A small toy motor needs a worm on its 2 mm shaft, which stands 9.4 mm out of the front face; a round nose takes up the first 1.7 mm. The worm drives a wheel with 16 straight teeth, module 0.5 and pressure angle 20 degrees, whose tips are 9 mm across. The wheel's axis crosses 6.5 mm from the shaft's, 6.4 mm in front of the motor face. One turn of the motor moves the wheel by one tooth. The motor runs both ways at 10,000 rpm in grease, and a slipping clutch limits the thrust along the shaft to 10 N. Production is 200,000 a year.

The wheel's pitch radius is 4 mm, which leaves 2.5 mm for the worm. One start gives a lead of 1.57 mm and a lead angle of 5.7 degrees. The wheel's teeth are straight, so the thread is thinned by 0.2 mm to pass between them at that angle.

Acetal suits the sliding contact. It is moulded in three slides that open outward, 120 degrees apart, with a pin for the bore. Two halves would catch: within about 20 degrees of their parting the lead at the root outweighs the draft of the flanks, and the thread is undercut by up to 0.04 mm. A slide reaches only 60 degrees from its line of pull. There the flanks still give tan 20° x cos 60° = 0.18, against 0.135 x sin 60° = 0.12 for the lead at the root, so the slides can open.

The thread's tip is 6 mm across and its root 3.7 mm, which leaves 0.9 mm round the bore. The bore is 1.92 mm, a press fit of 0.08 mm against the thrust. Wheel and thread overlap for about 2.8 mm each side of the wheel's axis, and a length of 8.5 mm covers this with full thread. Both ends are coned over 0.8 mm, so no thin sliver of thread is left there.

The part in FreeCAD (millimetres):

```python
"""Worm. One start, right-handed; the thread's crest crosses +x at z = 0.
That end is toward the motor, 2.1 mm in front of its face, and +z points away from the motor."""

import math
import FreeCAD as App
import Part
from FreeCAD import Vector

MODULE = 0.5
PRESSURE = 20
ADDENDUM = 0.5
DEDENDUM = 0.65
SHAFT_D = 2
GRIP = 0.08
PRESS_BORE = SHAFT_D - GRIP
WORM_R, WORM_L, WORM_THINNING = 2.5, 8.5, 0.2
WORM_LEAD = math.pi * MODULE


def slope(degrees):
    return math.tan(math.radians(degrees))


tip, root = WORM_R + ADDENDUM, WORM_R - DEDENDUM
gap = lambda radius: (WORM_LEAD / 2 + WORM_THINNING) / 2 + (radius - WORM_R) * slope(PRESSURE)
points = [Vector(r, 0, WORM_LEAD / 2 + s * gap(r)) for r, s in ((root, -1), (tip + 0.1, -1), (tip + 0.1, 1), (root, 1))]
section = Part.makePolygon(points + points[:1])
helix = Part.Wire(Part.makeHelix(WORM_LEAD, WORM_LEAD, WORM_R).Edges)
groove = helix.makePipeShell([section], True, True)

profile = [
    Vector(PRESS_BORE / 2, 0, 0),
    Vector(root + 0.3, 0, 0),
    Vector(tip, 0, 0.8),
    Vector(tip, 0, WORM_L - 0.8),
    Vector(root + 0.3, 0, WORM_L),
    Vector(PRESS_BORE / 2, 0, WORM_L),
]
worm = Part.Face(Part.makePolygon(profile + profile[:1])).revolve(Vector(0, 0, 0), Vector(0, 0, 1), 360)
for k in range(-2, math.ceil(WORM_L / WORM_LEAD)):
    turn = groove.rotated(Vector(0, 0, 0), Vector(0, 0, 1), 90)
    worm = worm.cut(turn.translated(Vector(0, 0, (k + 0.25) * WORM_LEAD)))

result = worm
Part.show(result)
```
